The cover of a sealed transformer is held to the tank's rim by M10 bolts that stand outside the rim. At each bolt a clip must turn the bolt's pull into a grip under the rim. Distances are from the bolt's axis and from the cover's underside.

- Cover: flat steel, reaching 17 mm outward from the axis.
- Rim: 5 mm steel, its top 7.5 mm down. It starts 10.5 mm inward and ends at the tank wall, 55.5 mm inward.
- Bolt: it hangs through the cover and ends 40 mm down. A 2 mm washer and an 8.4 mm nut go on from below.
- The nut gets 12 N·m, a pull of about 7.2 kN.
- Grip needed: 1.4 kN to squeeze the gasket and 0.26 kN against the gas.
- It must go on from the side with the cover in place.
- Outdoors, bare to rain.
- 39,000 a year, 26 per transformer.

At 39,000 a year a progressive die pays, so the clip is notched, bent and cut off from 2.5 mm S235 strip, then zinc plated.

It is a U, 18 mm wide and 26 mm high, that slides round the bolt from outside. The 13 mm between its legs clear the M10 thread. At 26 mm high it leaves the bolt 3.6 mm beyond the nut.

It works as a lever. Only a heel, 7 to 16 mm outside the bolt, touches the cover. The toes reach 33 mm inward and bear under the rim, on average 21.8 mm from the bolt. They get 7.2 × 11.5/(11.5 + 21.8) = 2.5 kN, against the 1.66 needed. The top beside the bolt is cut 0.5 mm lower. Otherwise it could bear there, and leave the toes slack.

The legs stand on edge, since bending is worst where the toes begin. Two legs 13.5 mm deep see 2,500 × 12.8/(2 × 2.5 × 13.5²/6) = 210 MPa there, below the yield of 235.

The model, in FreeCAD:

```python
"""Cover clip. A lever round the bolt: only its heel bears on the cover, so that 12 N m on the nut give 2.5 kN at its toes under the rim.

The origin is on the bolt's axis, on the lower face where the washer bears; the cover's underside is at z = 26, and +x points outward.
"""

import FreeCAD as App
import Part
from FreeCAD import Vector

BAND_R = 142.5
RIM_W = 45
RIM_T = 5
GASKET_GAP = 7.5
RIM_R = BAND_R + RIM_W
BOLT_R = 198
CLIP_T, CLIP_W, CLIP_H, CLIP_OUT, CLIP_IN, CLIP_BEND_R = 2.5, 18, 26, 16, 33, 3.5
CLIP_HEEL, CLIP_RELIEF = 9, 0.5


def block(end, side, radius):
    """A block from the toes to x = end, between y = -side and side, with its two upright edges at the end rounded."""
    box = Part.makeBox(CLIP_IN + end, 2 * side, CLIP_H, Vector(-CLIP_IN, -side, 0))
    edges = [e for e in box.Edges if abs(e.CenterOfMass.x - end) < 1e-6 and e.BoundBox.ZLength > CLIP_H / 2]
    return box.makeFillet(radius, edges)


out, inside, back = CLIP_W / 2, CLIP_W / 2 - CLIP_T, CLIP_OUT - CLIP_T
part = block(CLIP_OUT, out, CLIP_BEND_R + CLIP_T).cut(block(back, inside, CLIP_BEND_R))

toe, throat, heel, relieved = CLIP_H - GASKET_GAP - RIM_T, RIM_R - BOLT_R + 1.5, CLIP_OUT - CLIP_HEEL, CLIP_H - CLIP_RELIEF
corners = [(-CLIP_IN, toe), (throat, toe), (throat, relieved), (heel - CLIP_RELIEF, relieved), (heel, CLIP_H), (-CLIP_IN, CLIP_H)]
profile = Part.makePolygon([Vector(x, -CLIP_W, z) for x, z in corners + corners[:1]])
rim = Part.Face(profile).extrude(Vector(0, 2 * CLIP_W, 0))
rim = rim.makeFillet(1.5, [e for e in rim.Edges if (e.CenterOfMass - Vector(throat, 0, toe)).Length < 1e-6])

result = part.cut(rim).removeSplitter()
Part.show(result)
```
